This is the lid over the electronics of a palm-sized camera drone. Datum: centre of the frame plate's top face, y to the nose, z up.

It stands on the hull's rim, at z 7.6 up to y 40, falling to 5.7 at y 55, and at 6.4 in the tail. Four M2 screws on a 25.5 mm square pull it down onto hull studs that end at z 10.4. The studs lie at y ±15.5 to ±17.5, fore and aft of the screws. The same screws carry the video board on grommets, 4.4 mm across, whose tops are at z 7.5 and want 0.2 mm of squeeze. The board's port reaches z 9.7 and must stay open at the side, and warm air must get out.

The hull offers edges to hold on to: underside z 0 at x ±12.9 in the nose, y 41 to 51, and underside z 1.5 at x ±9.9 in the tail, y -48 to -55.

A 14 mm square camera pivots at y 55, z -4 and looks 10 to 35° up. The lid must come off for repairs. We build 60 a year without moulds.

The trap here is leverage. The studs stand fore and aft of the screws, so tightening the screws lifts the lid's nose and tail. Four catches hold them down: two arms in the nose and two in the tail, each overlapping its edge by 0.5 mm with 0.15 mm of play. Their holding faces slope at 25°, so with the screws out the lid pulls free by hand.

Sintered PA12 suits a long faceted shell in small numbers. It's built on edge, so the shallow facets show no steps and the shell stays flat. Walls are 1.0 mm and the screw deck is 1.6. Two ribs stiffen the hood.

Under the deck, 4.4 mm bosses reach down to z 7.3 and give the grommets their squeeze. Between y 19.4 and -18.6 the sides are cut away up to the deck, for the port and the air. The camera looks out through a window 21.4 mm wide, cut square to a view 25° up.

CAD program (CadQuery, mm):

```python
"""Top cover."""

import math
import cadquery as cq

WALL = 1.0
STACK = 25.5  # whoop board pattern, 25.5 x 25.5, M2
M2_CLEAR = 2.4
SIDE_X, CHAMFER_X, HOOD_X = 15.1, 14, 12
NOSE_BASE, NOSE_KNEE, BROW = (71.2, -8.6), (62.7, 3.5), (55.6, 7.7)  # y and height on the centre line
CHEEK_KNEE = (60.6, 2.5)
CHEEK_BROW = (55.2, 5.7)
HOOD_END_Y, SPINE_TOP = 14, 12.9
HOOD_SLOPE = (SPINE_TOP - BROW[1]) / (BROW[0] - HOOD_END_Y)
HOOD_TAPER_Y, HOOD_NECK_Y = 37.3, 25.5
SHOULDER_X, SHOULDER_DROP, SHOULDER_CORNER = 13.7, 1.7, (8.1, 25)
WINDOW_HALF, WINDOW_FLAT = 10.7, 3.5  # camera opening, square to the camera's axis
WINDOW_LOW, WINDOW_CORNER_LOW, WINDOW_CORNER_HIGH, WINDOW_HIGH = -10.3, -6.2, 5.2, 9.5
WINDOW_ARC_R = 16
RIB_Y, RIB_H = (19, 54), 3.5  # two ribs under the hood
SPINE_FLAT_X, SPINE_X, GROOVE_X = 3.3, 6, 6.9
DECK_Z, DECK_T = 12, 1.6
RAMP_FOOT_Y, RAMP_TOP = 21.9, (9.1, 17.2)
EAR_R = 3
DECK_X = STACK / 2 + EAR_R
DECK_EDGE = [(SHOULDER_X, RAMP_FOOT_Y), (12.9, RAMP_TOP[1]), (13.5, 15), (14.2, 10.1), (11.6, 8.6, 1.5), (11.6, -8.4, 1.5), (DECK_X, -11, EAR_R), (DECK_X, -18.2), (13.9, -28.7)]
DECK_END_OUT, DECK_END_IN_Y = (14.1, -27.1), -28
HAUNCH_Z, HAUNCH_X = 9.2, 16.3
TAIL_STEP, TAIL_EDGE, TAIL_EDGE_Y, TAIL_SKIRT = 0.7, (14.1, 8.6), -34.2, (15.6, 7.4)
TAIL = [(HAUNCH_X, -29.4), (11.9, -66), (9.1, -72.2, 3), (3.9, -74.6, 4), (0, -74.6)]
SPINE_END = [(SPINE_X, -69.6), (5.5, -69.1), (SPINE_FLAT_X, -73.5), (0, -73.5)]
SPINE_RAMP_Y, TAIL_TIP_Z = -70.2, 11.5
RIM_Z = 7.6
RIM_W = 2.2
SEAM_Z = 6.4
VENT_FRONT = 19.4
VENT_REAR = -18.6
BELLY_Z = -6.3
KEEL_Z = -16.6
KEEL_X = 9
KEEL_FULL_Y = 55.5
COUNTER_Z = 1.5
POST_Z = 4.5
LIP_DROP, LIP_PLAY, NOSE_LIP_Y, TAIL_LIP_Y = 1.5, 0.3, (42, 50), -62  # the cover's locating lips
CATCH_BARB, CATCH_PLAY, CATCH_LAND, CATCH_LEAD = 0.5, 0.15, 0.3, 1.5  # four catches keep the cover's nose and tail on the rim
CATCH_SLOPE, CATCH_TAPER = 25, 7  # degrees: a barb's holding face, which pulls free by hand, and the back of its arm
NOSE_CATCH_Z = 0
TAIL_CATCH_X, TAIL_CATCH_Y = 9.6, (-48.5, -54.5)  # the tail's pair catches in slots of the overhang's floor
PIVOT = (0, 55, -4)
TILT = 25
GROMMET_D = 4.4
GROMMET_H = 3
GROMMET_SQUEEZE = 0.2
FAR = 100
STACK_POINTS = [(sx * STACK / 2, sy * STACK / 2) for sy in (1, -1) for sx in (-1, 1)]


def hood_z(y):
    return BROW[1] + (BROW[0] - y) * HOOD_SLOPE


def both_sides(half):
    return [*half, *((-c[0], *c[1:]) for c in reversed(half) if c[0])]


def prism(corners, plane, start, end):
    """An outline on a plane, drawn out from start to end along its normal. Corners are (x, y), or (x, y, radius) on the XY plane."""
    block = cq.Workplane(plane).workplane(offset=start).polyline([c[:2] for c in corners]).close().extrude(end - start)
    for x, y, radius in (c for c in corners if len(c) == 3):
        block = block.edges(cq.selectors.NearestToPointSelector((x, y, (start + end) / 2))).fillet(radius)
    return block


def across(y_and_z, x):
    return (x, *y_and_z)


def level(a, b):
    """The three corners of a facet that runs straight across the body through two (y, z)."""
    return across(a, 0), across(a, 1), across(b, 0)


def lengthwise(a, b):
    """The three corners of a facet that runs along the body through two (x, z)."""
    return (a[0], 0, a[1]), (a[0], 1, a[1]), (b[0], 0, b[1])


def faceted(plan, low, high, above=(), below=(), inset=0):
    """A block on a plan, trimmed from above and below by facets of three corners each; inset moves the facets in by a wall."""
    block = prism(plan, "XY", low, high)
    for way, facets in ((1, above), (-1, below)):
        for a, b, c in facets:
            normal = (cq.Vector(b) - cq.Vector(a)).cross(cq.Vector(c) - cq.Vector(a)).normalized()
            facet = cq.Plane(origin=a, normal=normal * math.copysign(1, way * normal.z))
            block = block.cut(cq.Workplane(facet).workplane(offset=-inset).rect(4 * FAR, 4 * FAR).extrude(4 * FAR))
    return block


def inset_plan(half, wall):
    """The right half of a symmetric plan, moved in by a wall."""
    plan = cq.Workplane("XY").polyline(both_sides([c[:2] for c in half if c[0]])).close().offset2D(-wall, "intersection")
    corners = sorted(((v.X, v.Y) for v in plan.vertices().vals() if v.X > 0.01), key=lambda c: (-round(c[1], 3), c[0]))
    return [(0, corners[0][1]), *corners, (0, corners[-1][1])]


def strip(x, front, back, inner=0):
    """A rectangular plan."""
    return [(inner, front), (x, front), (x, back), (inner, back)]


SPINE_FOOT_Z = hood_z(HOOD_NECK_Y)
HOOD_NECK = (SPINE_X, HOOD_NECK_Y, SPINE_FOOT_Z)
HOOD_CORNER = (HOOD_X, HOOD_TAPER_Y, hood_z(HOOD_TAPER_Y))
SHOULDER_POINT = (*SHOULDER_CORNER, hood_z(SHOULDER_CORNER[1]) - SHOULDER_DROP)
HOOD = level(BROW, (HOOD_END_Y, SPINE_TOP))
NOSE_FACETS = [
    level(NOSE_BASE, NOSE_KNEE),
    level(NOSE_KNEE, BROW),
    HOOD,
    (across(NOSE_BASE, HOOD_X), across(NOSE_KNEE, HOOD_X), across(CHEEK_KNEE, CHAMFER_X)),
    (across(NOSE_KNEE, HOOD_X), across(BROW, HOOD_X), across(CHEEK_KNEE, CHAMFER_X)),
    (across(BROW, HOOD_X), HOOD_CORNER, across(CHEEK_BROW, CHAMFER_X)),
]
HOOD_TAPER = (HOOD_CORNER, HOOD_NECK, SHOULDER_POINT)
SHOULDER = level((BROW[0], BROW[1] - SHOULDER_DROP), (HOOD_END_Y, SPINE_TOP - SHOULDER_DROP))
DECK_RIB = (HOOD_NECK, SHOULDER_POINT, (*RAMP_TOP, DECK_Z))
RAMP = level((RAMP_FOOT_Y, hood_z(RAMP_FOOT_Y) - SHOULDER_DROP), (RAMP_TOP[1], DECK_Z))
GROOVE = lengthwise((SPINE_X, SPINE_FOOT_Z), (GROOVE_X, DECK_Z))
DECK_END = ((*DECK_END_OUT, DECK_Z), (GROOVE_X, DECK_END_IN_Y, DECK_Z), (TAIL_EDGE[0], TAIL_EDGE_Y, TAIL_EDGE[1]))
HAUNCH = lengthwise((DECK_X, HAUNCH_Z), (HAUNCH_X, SEAM_Z))
SPINE_FACETS = [HOOD, level((0, SPINE_TOP), (1, SPINE_TOP)), lengthwise((SPINE_FLAT_X, SPINE_TOP), (SPINE_X, SPINE_FOOT_Z)), level((SPINE_RAMP_Y, SPINE_TOP), (TAIL[-1][1], TAIL_TIP_Z))]
TAIL_FACETS = [lengthwise((SPINE_X, SPINE_FOOT_Z - TAIL_STEP), TAIL_EDGE), lengthwise(TAIL_EDGE, TAIL_SKIRT), HAUNCH, SPINE_FACETS[1], SPINE_FACETS[3]]
KEEL_SIDE = ((SIDE_X, KEEL_FULL_Y, BELLY_Z), (SIDE_X, NOSE_BASE[0], NOSE_BASE[1] - 2), (KEEL_X, KEEL_FULL_Y, KEEL_Z))
RIM_KNEE_Y = CHEEK_BROW[0] - (RIM_Z - CHEEK_BROW[1]) / HOOD_SLOPE
SEAM = [CHEEK_KNEE, CHEEK_BROW, (RIM_KNEE_Y, RIM_Z), (0, RIM_Z), (0, SEAM_Z), (-FAR, SEAM_Z)]  # between main frame and cover
TAIL_PLAN = [(0, VENT_REAR), (HAUNCH_X, VENT_REAR), *TAIL]
OPEN_TAIL_PLAN = [(0, 0), (HAUNCH_X, 0), *TAIL]


def above_seam():
    """All that lies on the cover's side of the seam."""
    beyond_knee = tuple(2 * k - c for k, c in zip(NOSE_KNEE, CHEEK_KNEE))
    return prism([(beyond_knee[0], FAR), beyond_knee, *SEAM, (-FAR, FAR)], "YZ", -FAR, FAR)


def camera_window():
    return (
        cq.Workplane("XZ")
        .workplane(offset=-3)
        .moveTo(-WINDOW_HALF, WINDOW_CORNER_LOW)
        .threePointArc((0, WINDOW_LOW), (WINDOW_HALF, WINDOW_CORNER_LOW))
        .lineTo(WINDOW_HALF, WINDOW_CORNER_HIGH)
        .radiusArc((WINDOW_FLAT, WINDOW_HIGH), -WINDOW_ARC_R)
        .lineTo(-WINDOW_FLAT, WINDOW_HIGH)
        .radiusArc((-WINDOW_HALF, WINDOW_CORNER_HIGH), -WINDOW_ARC_R)
        .close()
        .extrude(-25)
        .rotate((0, 0, 0), (1, 0, 0), TILT)
        .translate(PIVOT)
    )


def hood_block(inset, back_y):
    return faceted(strip(CHAMFER_X - inset, NOSE_BASE[0], back_y), NOSE_BASE[1] - 2 * inset, SPINE_TOP, [*NOSE_FACETS, HOOD_TAPER], [KEEL_SIDE], inset)


def shoulder_block(inset):
    return faceted(strip(SHOULDER_X - inset, HOOD_TAPER_Y, VENT_FRONT), 0, SPINE_TOP, [SHOULDER], inset=inset)


def cover_catch(face, span, under, facets):
    """A tapered arm that hangs from the cover's facets. Its barb points outward, under an edge at the height given."""
    slope, taper = math.tan(math.radians(CATCH_SLOPE)), math.tan(math.radians(CATCH_TAPER))
    tip, crest = face + LIP_PLAY + CATCH_BARB, under - CATCH_PLAY - CATCH_BARB * slope
    end, back = crest - CATCH_LAND - CATCH_LEAD, face - WALL
    barb = [(face, under - CATCH_PLAY + LIP_PLAY * slope), (tip, crest), (tip, crest - CATCH_LAND), (face - LIP_PLAY, end)]
    arm = [(back, end), (back, under), (back - (SPINE_TOP - under) * taper, SPINE_TOP), (face, SPINE_TOP)]
    catch = prism([*barb, *arm], "XZ", -max(span), -min(span))
    return catch.intersect(faceted(strip(FAR, *span), end, FAR, facets, inset=WALL / 2))


under = DECK_Z - DECK_T
deck = [(SPINE_X, RAMP_FOOT_Y), *DECK_EDGE, (DECK_EDGE[-1][0], TAIL_EDGE_Y), (SPINE_X, TAIL_EDGE_Y)]
tail_end = prism(strip(FAR, TAIL_LIP_Y, -FAR), "XY", 0, FAR)

# the skin of the right half: hood, shoulder, spine, screw deck, haunch and tail
cover = (
    hood_block(0, SHOULDER_CORNER[1])
    .union(shoulder_block(0))
    .union(faceted([(0, HOOD_NECK_Y), (SPINE_X, HOOD_NECK_Y), *SPINE_END], under, FAR, SPINE_FACETS))
    .union(faceted(strip(RAMP_TOP[0] + 1, HOOD_NECK_Y, RAMP_TOP[1], SPINE_X), RIM_Z, DECK_Z, [GROOVE, DECK_RIB]))
    .union(faceted(deck, RIM_Z, DECK_Z, [GROOVE, RAMP, DECK_END]))
    .union(cq.Workplane("XY", origin=(STACK / 2, STACK / 2, under)).circle(EAR_R).extrude(DECK_T))
    .union(faceted(TAIL_PLAN, 0, HAUNCH_Z, [DECK_END, HAUNCH]))
    .union(faceted(TAIL_PLAN, 0, FAR, TAIL_FACETS))
)

# the room inside
cover = (
    cover.cut(hood_block(WALL, VENT_FRONT))
    .cut(shoulder_block(WALL))
    .cut(prism(strip(FAR, VENT_FRONT, VENT_REAR), "XY", 0, under))
    .cut(faceted(strip(SPINE_X - WALL, HOOD_NECK_Y, SPINE_RAMP_Y + 3), 0, FAR, SPINE_FACETS, inset=WALL))
    .cut(faceted(inset_plan(OPEN_TAIL_PLAN, WALL), 0, FAR, TAIL_FACETS, inset=WALL))
    .intersect(above_seam())
)
rib = [(RIB_Y[0], RIB_H), (RIB_Y[1] - RIB_H, RIB_H), (RIB_Y[1], WALL / 2), (HOOD_NECK_Y, WALL / 2), (RIB_Y[0] - 2, 2 * WALL)]
cover = cover.union(prism([(y, hood_z(y) - depth) for y, depth in rib], "YZ", SPINE_X - WALL, SPINE_X))

# catches and lips that drop inside the main frame's rim
cover = cover.union(cover_catch(SIDE_X - RIM_W - LIP_PLAY, NOSE_LIP_Y, NOSE_CATCH_Z, NOSE_FACETS))
cover = cover.union(cover_catch(TAIL_CATCH_X, TAIL_CATCH_Y, COUNTER_Z, TAIL_FACETS))
tail_lip = (
    faceted(inset_plan(OPEN_TAIL_PLAN, WALL / 2), SEAM_Z, FAR, TAIL_FACETS, inset=WALL / 2)
    .union(prism(inset_plan(OPEN_TAIL_PLAN, WALL + LIP_PLAY), "XY", SEAM_Z - LIP_DROP + 0.5, SEAM_Z))
    .intersect(tail_end)
    .cut(prism(inset_plan(OPEN_TAIL_PLAN, 2 * WALL + LIP_PLAY), "XY", 0, FAR))
)
cover = cover.union(tail_lip)

screws = cq.Workplane("XY", origin=(0, 0, DECK_Z)).pushPoints([(x, y) for x, y in STACK_POINTS if x > 0])
cover = cover.union(screws.circle(GROMMET_D / 2).extrude(-(DECK_Z - POST_Z - GROMMET_H + GROMMET_SQUEEZE)))  # bears on the video board's grommet
screws = cq.Workplane("XY", origin=(0, 0, DECK_Z)).pushPoints([(x, y) for x, y in STACK_POINTS if x > 0])
cover = cover.cut(screws.circle(M2_CLEAR / 2).extrude(FAR / 2, both=True))

cover = cover.mirror("YZ", union=True).cut(camera_window())

result = cover
```
